The front left corner of a press cabinet stands on this upright, which also carries a 5.5 kg door; on an uneven floor half of the 2200 kg machine may rest on it, 10.8 kN, 17.5 mm off-centre both ways. Measured from its foot, on a 20 mm plate, frame rails 70 mm wide and 50 mm high meet its right and back faces at 0 and 710.5 mm, a door strike runs up the right face 20.5 mm behind the front, panel tabs meet the back at 132 and 612 mm, and 1.5 mm sheet covers the other two faces, closed by a deck at 760.5 mm with a 3 mm inside bend. Two hinges on the front sheet, centred at 168 and 576 mm, each take three M4 screws 27 mm apart, 13.5 mm from the right face; chlorine dust gets in, and 60 are needed a year.

Rails, strike and tabs all join this post, so I saw it from 70 x 70 x 5 mm box section in S235, which welds easily, and paint it with the frame. At a hinge hole about 1230 mm² of steel remain, and 10,800 / 1230 = 9 MPa. Its offset adds at most 2 x 10,800 x 17.5 / 24,000 = 16 MPa, so the load doesn't decide the wall. The hinges do: nobody can hold a nut inside a closed tube, and 5 mm of wall gives an M4 thread seven turns of its own.

The six tapped holes lie 13.5 mm from the right face. The section's corner radius is 8 mm, so they are wholly on the flat.

The post is 757.5 mm long and ends 3 mm below the tops of the rails. Its square-cut end would otherwise foul the inside bend of the deck.

CAD program (OpenSCAD, mm):

```openscad
// Left hinge post.

$fn = 96;

SIDES = [-1, 1];
SKIRT_Z = 115;
DECK_Z = 900;
SKIN = 1.5;
DECK_FOLD = 70;
DECK_R = 3;
SILL_H = 75;
OPENING_Z0 = SKIRT_Z + SILL_H;
OPENING_Z1 = DECK_Z - DECK_FOLD;
OPENING_Z = (OPENING_Z0 + OPENING_Z1) / 2;
POST = 70;
TUBE_WALL = 5;
TUBE_R = 8;
FRAME_Z0 = 138;
FRAME_Z1 = DECK_Z - SKIN;
GAP = 3;
DOOR_HINGE_SPAN = 408;
HINGE_HOLE_X = 15;
HINGE_HOLE_STEP = 27;
eps = 0.01;

module rounded_rect(w, h, r) {
    offset(r = r) square([w - 2 * r, h - 2 * r], center = true);
}

module box_section(w, h, wall, r, length) {
    linear_extrude(length)
        difference() {
            rounded_rect(w, h, r);
            rounded_rect(w - 2 * wall, h - 2 * wall, r - wall);
        }
}

function hinge_holes(span) =
    [for (i = SIDES, k = [-1, 0, 1]) i * span / 2 + k * HINGE_HOLE_STEP];

hinge_side = 1;
x = hinge_side * (POST / 2 + GAP / 2 - HINGE_HOLE_X);

difference() {
    box_section(POST, POST, TUBE_WALL, TUBE_R, FRAME_Z1 - DECK_R - FRAME_Z0);
    for (z = hinge_holes(DOOR_HINGE_SPAN))
        translate([x, -POST / 2 - eps, OPENING_Z - FRAME_Z0 + z])
            rotate([-90, 0, 0])
                cylinder(d = 4, h = TUBE_WALL + 2 * eps);
}
```
